People push and pull a 100 kg paint sprayer by this part, with up to 350 N at the grip on a ramp, and it must slide down for the van. It runs in two plastic sleeves of 25.7 mm bore, 260 mm apart, which guide it over 70 mm. Measured from the sleeves' top faces, the grip should be at least 280 mm up in use and at most 250 mm up when stowed, and a cross tube with its top 240.5 mm below stops it after 110 mm of travel. Spring buttons of 8 mm rest on the sleeves' tops to hold it out. Washers 3 mm thick under the sleeves, 80 mm down, each backed by a 5 mm cross pin, keep it from pulling out. A hose rack of 12 mm rod is welded to it 193 mm up. It lives outdoors; 600 a year.

One U of tube gives both legs and the grip without a joint. I use S235 tube of 25.4 × 1.5 mm, which slides in the sleeves with 0.3 mm of play, bent at a 40 mm radius and chromed together with its rack.

The grip's centre stands 319 mm above the sleeves and drops to 209. At the sleeve's top each leg carries 175 N × 319 mm = 56 N m. With a section modulus of 636 mm³ that is 88 MPa, against 235 MPa yield.

The 8.5 mm button holes sit right at that section, so they go through one wall only and face inward. There they lie on the neutral axis when the handle is pulled fore and aft. The 5 mm pin holes run fore and aft through both walls, but they are below the sleeves, where the pull no longer bends the legs. The legs end 130.5 mm below the sleeves' tops, so they meet the cross tube after exactly 110 mm.

CAD program (FreeCAD, mm):

```python
"""Handle, drawn pulled out. Z runs up the legs, and the sleeves' top faces lie at Z = 354."""

import math

import FreeCAD as App
import Part
from FreeCAD import Vector

SIDES = (1, -1)  # the legs at +X and -X
TUBE_D = 42
TUBE_WALL = 2
TUBE_X = 130
TUBE_TOP = 350
LOOP_D = 19
TOP_LOOP = [(6, 0, 104), (139, 0, 104), (139, 0, 296), (TUBE_D / 2 - TUBE_WALL, 0, 296)]  # centre line of the frame's loop, X from the handle leg's axis; its lower run is the cross tube that stops the handle
SHEET = 3
HANDLE_D, HANDLE_WALL, HANDLE_BEND, HANDLE_TOP, HANDLE_TRAVEL = 25.4, 1.5, 40, 673, 110
SLEEVE_L = 76
SLEEVE_LIP = 4
BUTTON_D = 8
HANDLE_FOOT = TOP_LOOP[0][2] + LOOP_D / 2 + HANDLE_TRAVEL
BUTTON_Z, WASHER_Z = TUBE_TOP + SLEEVE_LIP + BUTTON_D / 2, TUBE_TOP - SLEEVE_L - SHEET
STOP_Z = WASHER_Z - 2.5

bend_x, bend_z = TUBE_X - HANDLE_BEND, HANDLE_TOP - HANDLE_BEND
bend_mid = HANDLE_BEND * math.sqrt(0.5)

foot_right = Vector(TUBE_X, 0, HANDLE_FOOT)
leg_right = Vector(TUBE_X, 0, bend_z)
mid_right = Vector(bend_x + bend_mid, 0, bend_z + bend_mid)
top_right = Vector(bend_x, 0, HANDLE_TOP)
top_left = Vector(-bend_x, 0, HANDLE_TOP)
mid_left = Vector(-bend_x - bend_mid, 0, bend_z + bend_mid)
leg_left = Vector(-TUBE_X, 0, bend_z)
foot_left = Vector(-TUBE_X, 0, HANDLE_FOOT)

path = Part.Wire([
    Part.LineSegment(foot_right, leg_right).toShape(),
    Part.Arc(leg_right, mid_right, top_right).toShape(),
    Part.LineSegment(top_right, top_left).toShape(),
    Part.Arc(top_left, mid_left, leg_left).toShape(),
    Part.LineSegment(leg_left, foot_left).toShape(),
])


def sweep_circle(radius):
    profile = Part.Wire([Part.makeCircle(radius, foot_right, Vector(0, 0, 1))])
    return path.makePipeShell([profile], True, False)


handle = sweep_circle(HANDLE_D / 2).cut(sweep_circle(HANDLE_D / 2 - HANDLE_WALL))

# button holes, through the inner wall of each leg only
button_holes = Part.makeCylinder(
    (BUTTON_D + 0.5) / 2, 2 * TUBE_X, Vector(-TUBE_X, 0, BUTTON_Z), Vector(1, 0, 0)
)

# stop holes, right through each leg
stop_holes = [
    Part.makeCylinder(5 / 2, 2 * HANDLE_D, Vector(side * TUBE_X, -HANDLE_D, STOP_Z), Vector(0, 1, 0))
    for side in SIDES
]

result = handle.cut([button_holes] + stop_holes)
Part.show(result)
```
